Design the arm that carries one motor of a quadcopter. Datum: the motor's axis on the arm's top face, x outward along the arm, y to the left when looking outward.

The motor sits on top with four M3 screws from below, at 45° to the arm, on any circle from 16 to 19 mm. A 6 mm screw head hangs 1.1 mm below its seat and turns. The bell is 33 mm across and needs protection from head-on knocks. Three 2 mm leads run inward along the top.

The root is clamped between two flat plates whose edge lies at x -111, by M3 screws at (-118.2, 6.6) and (-115.5, -6.2). The opposite arm's root meets yours at the craft's centre line, which crosses the arm's axis at x -134.7, at 55.5°.

Lift reaches 24 N, and the motor should then rise 3 mm at most. Crashes are normal. 10,000 a year.

Lift makes this a cantilever 111 mm long. I use a shank 12 x 5 mm, routed from phenolic laminate. The stress where the shank starts to widen, 107 mm from the motor, is 24 x 107 / 50 = 51 MPa.

Stiffness is the shortfall. At about 8 GPa the motor rises 24 x 111³ / (3 x 8,000 x 125) = 11 mm, not 3. Woven carbon sheet of 50 GPa in the same shape gives 1.8 mm, and a flying arm needs it.

Four short slots in the head take any screw circle from 16 to 19 mm, and a 7.5 mm hole clears the turning screw head. The head runs on to a point 26 mm from the axis, 9 mm beyond the bell, so the arm meets an obstacle before the bell does. A window lightens that point.

The root widens round its two 3.1 mm holes and ends in a short straight edge that butts on the opposite arm.

CAD program (build123d, mm):

```python
"""Right arm."""

import math
from functools import cache
from build123d import *

ARM_T = 5
EDGE_BREAK = 0.4
M3_HOLE = 3.1
MID_POST = (35.5, 9.8)
ARM_BOLT = (26.5, 19.3)
MOTOR_X, MOTOR_Y, ARM_ANGLE, ARM_W = 97, 111, 55.5, 12
MOTOR_CIRCLES, SHAFT_END_HOLE = (16, 19), 7.5  # standard motor seat: four M3 on 16 or 19
ARM_HEAD = [(26.5, 0, 1.5), (21.8, 4.6, 12), (16, 7.6, 12), (10.8, 8.5), (8.8, 11.4), (5, 12.3), (1.8, 9.8), (-1.8, 9.8), (-5, 12.3), (-9.3, 11.8), (-15, ARM_W / 2, 6)]
ARM_WINDOW = [(21, 0), (17.3, 2.9), (12.3, 3.5), (9, 0)]
ARM_ROOT = -107  # where the shank widens, from the motor
ROOT_OUTER = [(26.3, 24.2), (21.8, 21.6), (21.6, 16.8), (28, 10, 4)]
ROOT_INNER = [(33.5, 3.8), (39.8, 6.3), (40.8, 10), (39.6, 15.5, 3)]
ROOT_BUTT = (28, 33.5)  # left and right roots butt on the centre line


def both_halves(half):
    return [*half, *[(p[0], -p[1], *p[2:]) for p in reversed(half) if p[1]]]


def rounded(points, radius=1.5):
    """A polygon with round corners: straights and tangent arcs."""
    corners = []
    for before, p, after in zip([points[-1], *points], points, [*points[1:], points[0]]):
        corner, r = Vector(*p[:2]), p[2] if len(p) > 2 else radius
        a, b = ((Vector(*q[:2]) - corner).normalized() for q in (before, after))
        half = math.radians(a.get_angle(b)) / 2
        back = r / math.tan(half)
        corners.append([corner + a * back, corner + (a + b).normalized() * (r / math.sin(half) - r), corner + b * back] if back > 0.01 else [corner])
    edges = [Edge.make_three_point_arc(*c) for c in corners if len(c) == 3]
    edges += [Edge.make_line(c[-1], d[0]) for c, d in zip(corners, [*corners[1:], corners[0]])]
    with BuildSketch() as shape:
        make_face(edges)
    return shape.sketch


def top_rim(part):
    return part.faces().filter_by(Plane.XY).sort_by(Axis.Z)[-1].outer_wire().edges()


def on_arm(point):
    """A point of the frame, seen from the front left motor along its arm."""
    v = Vector(point[0] - MOTOR_X, point[1] - MOTOR_Y).rotate(Axis.Z, -ARM_ANGLE)
    return (v.X, v.Y, *point[2:])


@cache
def make_left_arm():
    """Front left and rear right. The origin is on the motor's axis, at the arm's underside; the brief's datum, the top face, is at z = 5."""
    root = [*ROOT_OUTER, (ROOT_BUTT[0], 0.05, 0.5), (ROOT_BUTT[1], 0.05, 0.5), *ROOT_INNER]
    edge = [*ARM_HEAD, (ARM_ROOT, ARM_W / 2, 3), *map(on_arm, root), (ARM_ROOT, -ARM_W / 2, 3), *both_halves(ARM_HEAD)[len(ARM_HEAD):]]
    with BuildPart() as arm:
        extrude(rounded(edge), ARM_T)
        chamfer(top_rim(arm), EDGE_BREAK)
        with BuildSketch():
            add(rounded(both_halves(ARM_WINDOW), 1.3))
            Circle(SHAFT_END_HOLE / 2)
            with PolarLocations(sum(MOTOR_CIRCLES) / 4, 4, 45):
                SlotCenterToCenter((MOTOR_CIRCLES[1] - MOTOR_CIRCLES[0]) / 2, M3_HOLE)
            with Locations(on_arm(MID_POST), on_arm(ARM_BOLT)):
                Circle(M3_HOLE / 2)
        extrude(amount=ARM_T, mode=Mode.SUBTRACT)
    return arm.part


with BuildPart() as arm:
    add(mirror(make_left_arm(), Plane.XZ, mode=Mode.PRIVATE))

result = arm.part
```
